An overload clutch protects a 500 kg chain hoist. This part carries the clutch, passes its torque to the next gear, and holds its springs compressed. Positions start at the inner face of the first bearing and run toward the gearbox lid.
- First bearing 609 (9 x 24 x 7) at -7 to 0 mm.
- Driven gear: 52 teeth, module 1, profile shift -0.4, at 1.5 to 15.5 mm; centres 31.5 mm apart.
- Clutch hub: 9 mm bore, from 17 to 47 mm, with a 3 x 3 x 16 key centred at 29.5 mm.
- Lid bearing 608 (8 x 22 x 7) at 53 to 60 mm, then a 2 mm spacer and an M8 locknut, set from outside the lid.
- The springs press with 2.1 kN between hub and lid bearing.
- As linings wear, the nut draws this part up to 1.5 mm toward the lid.
- Torque 9.4 N m at slip; 351 rpm; grease inside.
- Volume: 5,000 a year.

The shaft is also the clutch's tie bolt. The end of its pinion pushes on the hub, and the nut outside the lid pulls on the M8 thread, so the springs' force stays within the shaft: 2,100 / 36.6 = 57 N/mm² at the thread.

It has to travel 1.5 mm as the linings wear. The pinion is therefore 17.5 mm long against a 14 mm gear, and still covers it fully at the end of that travel. The lid journal is ground to slide in its bearing, and journal and thread both begin 1.5 mm early.

The 609 is pressed onto the shaft and comes along, and the driven gear's teeth reach in front of its outer ring: with the pinion's shoulder at 0 mm, the two would touch after 1.5 mm, with no gap left. The pinion therefore starts at -0.5 mm, and 0.5 mm stays free at the end of the travel. This puts the 609 at -7.5 to -0.5 mm, 0.5 mm deeper than the brief has it, so I ask the gearbox's designer to bore its seat 0.5 mm deeper.

The gear and centre distance call for 11 teeth, shifted by 0.4 against undercut. Their 9.3 mm root circle clears the 9 mm shaft, so the hob runs out freely.

Torsion is highest at the keyway. Counting only the 7.2 mm circle left beside it, 9,400 / 73 = 129 N/mm².

I turn it from bar in 16MnCr5 and case-harden it for the teeth. The thread is kept soft, because a hardened one would be brittle.

The model, in CadQuery:

```python
"""Clutch shaft. The nut on its end, outside the lid, draws it through the 608 and so presses the disc springs.

z runs toward the lid; the brief counts from z = 68.5, and the 609's inner face is set back 0.5 from there.
"""

import math
import cadquery as cq

BEARINGS = {"6005": (25, 47, 12), "6003": (17, 35, 10), "6201": (12, 32, 10), "6002": (15, 32, 9), "6000": (10, 26, 8), "609": (9, 24, 7), "608": (8, 22, 7), "626": (6, 19, 6)}
GRIP = 0.01
JOURNAL_PLAY = 0.01
HOUSED = ("608", "626", "6201")  # these are pressed into their seats and slide on their journals; the others are pressed onto their shafts and slide into their seats
RELIEF, RELIEF_W = 0.4, 1.3  # for the grinding wheel, beside a journal's shoulder
SMALL_CENTRE = 2.5
SLIP_FIT = 0.03
STAGE_2 = (1, 11, 52)
SHIFT, BACKLASH = 0.4, 0.08  # in modules
MID_END = 68.5
WORN_GAP = 0.5  # left between the 609 and the driven gear when the nut has taken up all the wear
PINION_START = MID_END - WORN_GAP  # the shoulder against which the 609 sits
LID_X = 121.5
CLUTCH_X = 85.5
CLUTCH_FLANGE_X = 87.5
CLUTCH_BORE = 9
CLUTCH_FLANGE = 4
CLUTCH_LINING = 1.5
FIRST_W = 10
SETTING_THREAD, TAKE_UP = 8, 1.5  # the locknut that sets the clutch from outside, and the wear that it can take up
CLUTCH_SPACER = (12, 8.2, 2)
CLUTCH_KEY = (3, 16, 1.8, 1.4)
FIRST_X = CLUTCH_FLANGE_X + CLUTCH_FLANGE + CLUTCH_LINING
CLUTCH_KEY_X = FIRST_X + FIRST_W / 2
CLUTCH_NUT_X = LID_X + BEARINGS["608"][2] + CLUTCH_SPACER[2]
CLUTCH_THREAD = (CLUTCH_NUT_X - TAKE_UP, CLUTCH_NUT_X + 11)
EDGE, TOOTH_EDGE = 0.4, 0.6  # chamfers


def slope(degrees):
    return math.tan(math.radians(degrees))


def polar(radius, degrees):
    return radius * math.cos(math.radians(degrees)), radius * math.sin(math.radians(degrees))


def journal(name):
    bore = BEARINGS[name][0]
    return bore + (-JOURNAL_PLAY if name in HOUSED else GRIP)


def keyway(d, size, middle):
    width, length, depth, _ = size
    return cq.Workplane("YZ", origin=(d / 2 - depth, 0, middle)).slot2D(length, width, 90).extrude(depth + 1)


def pinion(stage):
    """Module, teeth and shift."""
    return stage[0], stage[1], SHIFT


def tip_diameter(module, teeth, shift):
    return module * (teeth + 2 + 2 * shift)


def root_diameter(module, teeth, shift):
    return module * (teeth - 2.5 + 2 * shift)


def tooth_gap(module, teeth, shift, z0, z1):
    """What a hob of 20 degrees takes from the blank between the tooth on +x and the next."""
    pressure, nose = math.radians(20), 0.3 * module
    pitch, tip, root = module * teeth / 2, tip_diameter(module, teeth, shift) / 2, root_diameter(module, teeth, shift) / 2
    base = pitch * math.cos(pressure)
    thick = module * (math.pi / 2 + 2 * shift * math.tan(pressure) - BACKLASH / 2)
    depth = pitch - root - nose  # of the middle of the hob's rounded corner
    side = thick / 2 + depth * math.tan(pressure) + nose / math.cos(pressure)
    flank = []
    for normal in (math.pi / 2, math.radians(50), math.radians(28)):  # the root's rounding, as that corner leaves it
        along = depth / math.tan(normal)
        u, v = -along - nose * math.cos(normal), pitch - depth - nose * math.sin(normal)
        flank.append((math.hypot(u, v), (side + along) / pitch + math.atan2(u, v)))
    form = math.hypot(base, max(pitch * math.sin(pressure) - (depth + nose * math.sin(pressure)) / math.sin(pressure), 0))
    form = max(form, flank[-1][0]) + 0.1 * module
    for radius in (form + (tip + 0.05 * module - form) * k / 4 for k in range(5)):
        at = math.acos(base / radius)
        flank.append((radius, thick / 2 / pitch + math.tan(pressure) - pressure - math.tan(at) + at))
    step = 360 / teeth
    falling = [polar(r, math.degrees(a)) for r, a in reversed(flank)]
    rising = [polar(r, step - math.degrees(a)) for r, a in flank]
    edge = math.degrees(flank[-1][1])
    return (
        cq.Workplane("XY", origin=(0, 0, z0))
        .moveTo(*falling[0])
        .spline(falling[1:], includeCurrent=True)
        .threePointArc(polar(root, step / 2), rising[0])
        .spline(rising[1:], includeCurrent=True)
        .lineTo(*polar(tip + module, step - edge))
        .lineTo(*polar(tip + module, edge))
        .close()
        .extrude(z1 - z0)
    )


def clutch_shaft_outline():
    """The outline (diameter, z) of the shaft, with the centre holes in its ends."""
    start, end = PINION_START - BEARINGS["609"][2], CLUTCH_THREAD[1]
    shoulder = LID_X - TAKE_UP
    thread_start = shoulder + BEARINGS["608"][2]
    centre_depth = SMALL_CENTRE / 2 / slope(30)
    tip = tip_diameter(*pinion(STAGE_2))
    return [
        (0, start + centre_depth),
        (SMALL_CENTRE, start),
        # journal of the 609
        (journal("609") - 2 * EDGE, start),
        (journal("609"), start + EDGE),
        (journal("609"), PINION_START - RELIEF_W),
        (BEARINGS["609"][0] - RELIEF, PINION_START - RELIEF_W),
        (BEARINGS["609"][0] - RELIEF, PINION_START),
        # pinion
        (tip - 2 * TOOTH_EDGE, PINION_START),
        (tip, PINION_START + TOOTH_EDGE),
        (tip, CLUTCH_X - TOOTH_EDGE),
        (tip - 2 * TOOTH_EDGE, CLUTCH_X),
        # seat of the clutch
        (CLUTCH_BORE - RELIEF, CLUTCH_X),
        (CLUTCH_BORE - RELIEF, CLUTCH_X + RELIEF_W),
        (CLUTCH_BORE - SLIP_FIT, CLUTCH_X + RELIEF_W),
        (CLUTCH_BORE - SLIP_FIT, shoulder),
        # journal of the 608
        (BEARINGS["608"][0] - RELIEF, shoulder),
        (BEARINGS["608"][0] - RELIEF, shoulder + RELIEF_W),
        (journal("608"), shoulder + RELIEF_W),
        (journal("608"), thread_start),
        # thread
        (SETTING_THREAD, thread_start + EDGE),
        (SETTING_THREAD, end - EDGE),
        (SETTING_THREAD - 2 * EDGE, end),
        (SMALL_CENTRE, end),
        (0, end - centre_depth),
    ]


part = (
    cq.Workplane("XZ")
    .polyline([(d / 2, z) for d, z in clutch_shaft_outline()])
    .close()
    .revolve(360, (0, 0, 0), (0, 1, 0))
    .cut(keyway(CLUTCH_BORE, CLUTCH_KEY, CLUTCH_KEY_X))
)

gap = tooth_gap(*pinion(STAGE_2), PINION_START, CLUTCH_X)
teeth = STAGE_2[1]
for k in range(teeth):
    part = part.cut(gap.rotate((0, 0, 0), (0, 0, 1), k * 360 / teeth))

result = part
```
